Inside an actuator's hollow rod, the free end of the ball screw must be kept from whipping. The part sits on the screw's tip.

- Rod bore 24 mm; the rod slides past at 9 to 11 mm/s while the screw turns at up to 132 rpm.
- The tip is a 10 mm shank, 14.3 mm long, between the thread's shoulder and a stop nut. It also carries two steel washers (10.5 x 20 x 2 mm) and a rubber buffer (10.2 x 20 x 6 mm). This part lies between the front washer and the buffer.
- At either end of the stroke the stop force passes through it, about 10 kN for a moment, and it must slide on the shank as the buffer gives.
- Greased, enclosed. 30,000 a year.

The shank leaves 14.3 - 4 - 6 = 4.3 mm, so the part is a 4.3 mm thick ring. Acetal slides well on steel and needs no machining once moulded.

The outside is 23.6 mm, 0.4 mm under the rod's bore, and the hole is 10.2 mm, so that the ring slides freely when the buffer is squeezed. A 1 mm long bevel at the front leads it into the rod. The mould parts at the largest diameter, just behind that bevel, and from there the outside tapers by 0.1 mm for release.

The washer bears on 228 mm², so the stop force gives 10,000 / 228 = 44 MPa. Acetal should stand that for a moment, but repeated stops are to be tested.

The part in OpenSCAD (millimetres):

```openscad
// Tip guide.

$fn = 96;

STROKE = 300;
// from each end sensor to the buffer, and on until the buffer fills the rod's bore
OVERRUN = 2;
BUFFER_TRAVEL = 2.2;
SEAT_X = 50;
PIN_CENTRES = 489;
REAR_EYE_REACH = 21.6;
FRONT_EYE_REACH = 8.4;
ROD_BORE = 24;
SPIGOT_L = 17;
REAR_PIN_X = SEAT_X + REAR_EYE_REACH;
FRONT_PIN_X = REAR_PIN_X - PIN_CENTRES;
ROD_END_X = FRONT_PIN_X + FRONT_EYE_REACH;
END_D = 10;
SHOULDER_X = -21;
BALL_NUT_L = 33;
BALL_NUT_NOSE = 15;
TIP_WASHER = 2;
BUFFER_L = 6;
BALL_NUT_X = SHOULDER_X - 0.5 - BUFFER_TRAVEL - OVERRUN - BALL_NUT_L;
TIP_X = BALL_NUT_X - BALL_NUT_NOSE - STROKE - OVERRUN;  // going out, the ball nut meets the buffer's rear washer here
TIP_END_X = ROD_END_X + SPIGOT_L + OVERRUN;  // coming in, the front adapter meets its front washer here
TIP_GUIDE_L = TIP_X - TIP_END_X - 2 * TIP_WASHER - BUFFER_L;

// A solid of revolution about z through [diameter, z] points.
module turned(points) {
    rotate_extrude()
        polygon([for (p = points) [p[0] / 2, p[1]]]);
}

outside = ROD_BORE - 0.4;
inside = END_D + 0.2;

turned([
    [inside, 0],
    [outside - 1, 0],
    [outside, 1],
    [outside - 0.1, TIP_GUIDE_L],
    [inside + 0.1, TIP_GUIDE_L]
]);
```
